- Disc that joins a stub shaft to the inside of a ground roller's tube. Each end of the roller has two, 105 mm apart.
- Tube: 140 outside, 3 mm wall, raw bore about 134 that varies from tube to tube.
- Stub: 35 mm diameter, welded to the disc.
- The outer disc is reached from the tube's end. The inner one can only be welded through four 8 mm holes in the tube's wall, a quarter turn apart.
- Worst load, with the whole loaded machine on the roller, heavier on one side: 7.4 kN radially on an outer disc, 1.9 kN on an inner one.
- Turns slowly on soil.
- 160 a year.

A full disc cut to 134 would jam in one tube and rattle in the next. So the disc is 132 in diameter, with four lands 16 mm wide that reach 133.7. Only the lands touch, and a few strokes of a file fit them to a tight bore.

The lands are a quarter turn apart, like the holes in the tube, so each inner disc has metal close under its four plug welds.

I use 5 mm S235. If one land takes the full 7.4 kN, it sees 7,400 / (16 x 5) = 93 MPa. The centre hole is 35.3, a slip fit for the stub before welding.

Laser cutting makes the lands and the hole in one pass, so they are concentric without turning.

The part in FreeCAD (millimetres):

```python
"""Roller end."""

import FreeCAD as App
import Part
from FreeCAD import Vector

ROLLER_D = 140
ROLLER_WALL = 3
JOURNAL_D = 35
ROLLER_END_T = 5
ROLLER_END_PLAY = 2
ROLLER_LAND = 16

bore = ROLLER_D - 2 * ROLLER_WALL

# Four lands that centre the end in the bore
lands = Part.makeBox(
    ROLLER_D, ROLLER_LAND, ROLLER_END_T, Vector(-ROLLER_D / 2, -ROLLER_LAND / 2, 0)
).fuse(
    Part.makeBox(
        ROLLER_LAND, ROLLER_D, ROLLER_END_T, Vector(-ROLLER_LAND / 2, -ROLLER_D / 2, 0)
    )
)
# Turned so that the cylinder's seam lies between the lands
rim = Part.makeCylinder((bore - 0.3) / 2, ROLLER_END_T)
rim.rotate(Vector(0, 0, 0), Vector(0, 0, 1), 45)
lands = lands.common(rim)

end = lands.fuse(Part.makeCylinder((bore - ROLLER_END_PLAY) / 2, ROLLER_END_T))
end = end.removeSplitter()
end = end.cut(
    Part.makeCylinder((JOURNAL_D + 0.3) / 2, ROLLER_END_T + 2, Vector(0, 0, -1))
)

result = end
Part.show(result)
```
